Two side rails of a server drive tray need tying together at the rear, and the drive or its adapter needs something to rest on until it is screwed in. 200,000 a year.

Requirements, from the tray's centreline and a line through the two rearmost rail holes:
- The rails' feet are flat, 0.8 mm thick, and reach from 42.5 to 51.7 mm either side of the centreline. The right foot has gaps from 5 to 22 mm and from 72 to 99 mm forward of the line, and reaches only to 50.2 mm at its rearmost hole.
- Fix to holes in the feet, 46.4 mm from the centreline. Left: 0, 44 and 79 mm forward of the line. Right: 0, 33 and 67 mm forward. They are 4.7 mm wide, countersunk to 5.4 mm underneath.
- Nothing may stand out below the feet, which slide on the bay floor.
- The drive's underside is 0.9 mm above the feet's top.
- Load: 7.5 N, spread.
- Mass: 32 g at most.
- Indoor server air; no bare steel edges.

Only 0.9 mm is free between feet and drive, so the sheet is 0.6 mm and leaves 0.3 mm. Separate rivets would add heads on top, where there is no room. Instead I draw six collars from the sheet itself, with a 4 mm bore and 1 mm high. They pass through the 0.8 mm feet and stand out by 0.2 mm, until their ends are flared into the countersinks, flush underneath.

That needs a steel that draws well, so I take DC01. It comes uncoated, and paint after pressing covers the cut edges too.

Solid, the plate would weigh 46 g. Thirty-four slots, 3.6 mm wide, bring it to 27 g. They run lengthwise in fourteen columns with 2.5 mm of metal between them and at least 2 mm between slot ends, over three times the thickness, so the blank stays flat in the press. The slots keep clear of the collars, which sit in solid margins along both sides.

CAD program (CadQuery, mm):

```python
"""Floor, drawn with its collars already flared; they are pressed straight, 1 mm high.

x runs to the right from the tray's centreline, y toward the rear, z up from the top of the rails' feet.
The line through the two rearmost rail holes lies at y = 164.
"""

import cadquery as cq

T = 0.8
FLOOR_T, FLOOR_X, FLOOR_Y, FLOOR_TAB = 0.6, 50.8, (78, 173), (-44.5, -5.5, 177.5)
EYELETS, EYELET_X, EYELET_D, EYELET_HOLE, EYELET_SINK = {1: (97, 131, 164), -1: (85, 120, 164)}, 46.4, 4, 4.7, 5.4  # collars of the floor, flared in the rails' feet
SLOT_W, SLOT_PITCH, SLOT_START, SLOT_CELL, SLOT_WEB, FLOOR_HOLE = 3.6, 6.1, 80.3, 15.3, 2, 6
SLOT_RUNS = {"a": [(0, 2), (2, 3), (5, 1)], "b": [(0, 3), (3, 3)], "c": [(0, 4), (4, 2)], "d": [(0, 1), (2, 1), (5, 1)]}  # first cell, cells
SLOT_COLUMNS, HOLE_CELLS = "abcbabddabcbab", (1, 4)

(front, rear), (x0, x1, tab) = FLOOR_Y, FLOOR_TAB

# x, y and radius of each corner
corners = [
    (-FLOOR_X, front, 1), (FLOOR_X, front, 1), (FLOOR_X, rear, 1), (x1, rear, 0.5),
    (x1, tab, 1), (x0, tab, 1.5), (x0, rear, 0.5), (-FLOOR_X, rear, 1),
]
part = cq.Workplane("XY").polyline([(x, y) for x, y, _ in corners]).close().extrude(FLOOR_T)
for x, y, radius in corners:
    part = part.edges(cq.selectors.NearestToPointSelector((x, y, FLOOR_T / 2))).fillet(radius)

for kind, runs in SLOT_RUNS.items():
    columns = [(i - (len(SLOT_COLUMNS) - 1) / 2) * SLOT_PITCH for i, k in enumerate(SLOT_COLUMNS) if k == kind]
    for first, cells in runs:
        y = SLOT_START + (first + cells / 2) * SLOT_CELL - SLOT_WEB / 2
        slots = (
            cq.Workplane("XY")
            .pushPoints([(x, y) for x in columns])
            .slot2D(cells * SLOT_CELL - SLOT_WEB, SLOT_W, 90)
            .extrude(FLOOR_T)
        )
        part = part.cut(slots)

holes = (
    cq.Workplane("XY")
    .pushPoints([(0, SLOT_START + (cell + 0.5) * SLOT_CELL - SLOT_WEB / 2) for cell in HOLE_CELLS])
    .circle(FLOOR_HOLE / 2)
    .extrude(FLOOR_T)
)
part = part.cut(holes)

r, hole, flare = EYELET_D / 2, EYELET_HOLE / 2, (EYELET_SINK - EYELET_HOLE) / 2
collar = (
    cq.Workplane("XZ")
    .polyline([(r, 0), (r, flare - T), (r + flare, -T), (hole + flare, -T), (hole, flare - T), (hole, 0)])
    .close()
    .revolve(360, (0, 0, 0), (0, 1, 0))
)
eyelets = [(side * EYELET_X, y) for side in EYELETS for y in EYELETS[side]]
part = part.cut(cq.Workplane("XY").pushPoints(eyelets).circle(r).extrude(FLOOR_T))
for x, y in eyelets:
    part = part.union(collar.translate((x, y, 0)))

result = part
```
